When a syringe pump withdraws, something must pull the plunger back by its thumb rest. This part holds the thumb rest against the pusher. Heights are from the drive screw's axis.

- Pusher: 90 mm wide, 20 thick, top at 38 mm. Each side has a flat guide 12.2 mm wide at height 27, with floors 87.6 mm apart. An M4 thumbscrew sits in each, 7 mm behind the pushing face. For the first 3 mm behind that face each guide is 1.2 mm deeper, to make room for a bend.
- Thumb rests are 1.2 to 8 mm thick.
- Plunger stems drop in from above. Their axes lie from 19 mm up for a thin wire to 35 mm up for a 25 mm stem.
- Pull: 160 N.
- The 8 mm screw turns below and must never be touched, even with the thumbscrews loose.
- The user adjusts it by hand, without tools. Drugs and solvents drip on it.
- 1,500 a year.

A U-shaped plate does it: a face behind which the thumb rest is trapped, and a tab down each side of the pusher. It is laser cut from 3 mm stainless 304 and bent.

The notch is a V, 27 mm wide at the top, with its rounded bottom 17.8 mm above the screw's axis. Larger stems lie higher, so one V suits all of them. Below it the plate is 12.3 mm high. With 160 N at the centre and the tabs taken as hinges, that section sees about 195 MPa against a yield of about 215. That is close, so it should be load tested.

The tabs are 12 mm wide, to run in the guides without tipping. Their slots give 6 mm of opening from a 2 mm thumb rest and 0.8 mm of further closing. They are bent 0.5 mm too close and then milled inside to 0.02 mm a side over the floors, so the thumbscrews don't bow the plate. The lower edge stays 1.5 mm above the screw.

The part in CadQuery (millimetres):

```python
"""Plunger bracket.

Origin: on the gripping face, midway between the tabs, 27 above the screw's axis; +x points to the pusher.
HEIGHT and the names that end in _Z are heights from the bench, where the screw's axis is at 95.
"""

import cadquery as cq

HEIGHT = 133
DECK_Z = 85
M4_CLEAR = 4.5
BLOCK_D = 90
AXIS_Z = DECK_Z + 10
PUSHER_T = 20
FLANGE_T = 2
FITTING_T, FITTING_R = 3, 4
TAB_STOCK, TAB_FIT = 0.5, 0.02
TAB_T = FITTING_T - TAB_STOCK
TAB_W = 12
TAB_R = 3.5
TAB_END = 6.5
TAB_SPARE = 0.8
GUIDE_DEPTH = 1.2
GUIDE_Y = BLOCK_D / 2 - GUIDE_DEPTH
TAB_Y = GUIDE_Y + TAB_FIT
PLATE_W = 2 * (TAB_Y - TAB_STOCK - FITTING_R)
PLUNGER_SCREW_AT, PLUNGER_TRAVEL = (3, 27), 6  # x and z from the pusher's middle on the screw's axis
PLUNGER_NOTCH_W, PLUNGER_NOTCH_Z, PLUNGER_LOW_Z, PLUNGER_LOW_W, PLUNGER_EDGE_Z = 27, 112, 100.5, 40, 109


def rounded(corners):
    """A face from (x, y) or (x, y, radius) corners."""
    points = [c[:2] for c in corners]
    face = cq.Sketch().polygon(points + points[:1])
    for x, y, r in (c for c in corners if len(c) == 3):
        face = face.reset().vertices(cq.selectors.NearestToPointSelector((x, y, 0))).fillet(r)
    return face.reset()


def mirrored(half):
    """The corners of an outline that is symmetric about x = 0, from those of its right half."""
    return half + [(-c[0], *c[1:]) for c in reversed(half) if c[0]]


def plunger_plate():
    """The plunger bracket's plate in (y, z), about its tabs' height."""
    z = AXIS_Z + PLUNGER_SCREW_AT[1]
    half, notch = PLATE_W / 2, PLUNGER_NOTCH_W / 2
    return rounded(mirrored([(PLUNGER_LOW_W / 2, PLUNGER_LOW_Z - z, 6), (half, PLUNGER_EDGE_Z - z, 3), (half, HEIGHT - z, 3), (notch, HEIGHT - z, 1.5),
                             (notch, PLUNGER_NOTCH_Z + notch - z, 4), (0, PLUNGER_NOTCH_Z - z, 2)]))


def tab_face(screw, travel):
    """The flat of a tab in (distance from the plate, z)."""
    end = screw + travel + TAB_END
    return rounded([(FITTING_R, -TAB_W / 2), (end, -TAB_W / 2, TAB_R), (end, TAB_W / 2, TAB_R), (FITTING_R, TAB_W / 2)])


def tab_slot(screw, travel):
    """The slot for the tab's thumbscrew."""
    middle = screw + (travel - TAB_SPARE) / 2
    return cq.Sketch().push([(middle, 0)]).slot(travel + TAB_SPARE + 4 - M4_CLEAR, M4_CLEAR).reset()


def flange_bracket(plate, screw, travel):
    """A plate whose gripping face is x = 0, with a slotted tab toward +x on each side."""
    inner, outer, end = -TAB_Y, -TAB_Y - TAB_T, FITTING_R + 1
    root = 1 - PLATE_W / 2
    bend = (
        cq.Workplane("XY", origin=(0, 0, -TAB_W / 2))
        .placeSketch(rounded([(-FITTING_T, outer, FITTING_R + FITTING_T), (end, outer), (end, inner), (0, inner, FITTING_R), (0, root), (-FITTING_T, root)]))
        .extrude(TAB_W)
    )
    tab = (
        cq.Workplane("XZ", origin=(0, -TAB_Y, 0))
        .placeSketch(tab_face(screw, travel))
        .extrude(TAB_T)
    )
    slot = (
        cq.Workplane("XZ", origin=(0, -TAB_Y, 0))
        .placeSketch(tab_slot(screw, travel))
        .extrude(TAB_T)
    )
    side = bend.union(tab.cut(slot))
    return (
        cq.Workplane("YZ")
        .placeSketch(plate)
        .extrude(-FITTING_T)
        .union(side)
        .union(side.mirror("XZ"))
    )


PLUNGER_TAB = (FLANGE_T + PUSHER_T / 2 - PLUNGER_SCREW_AT[0], PLUNGER_TRAVEL)

result = flange_bracket(plunger_plate(), *PLUNGER_TAB)
```
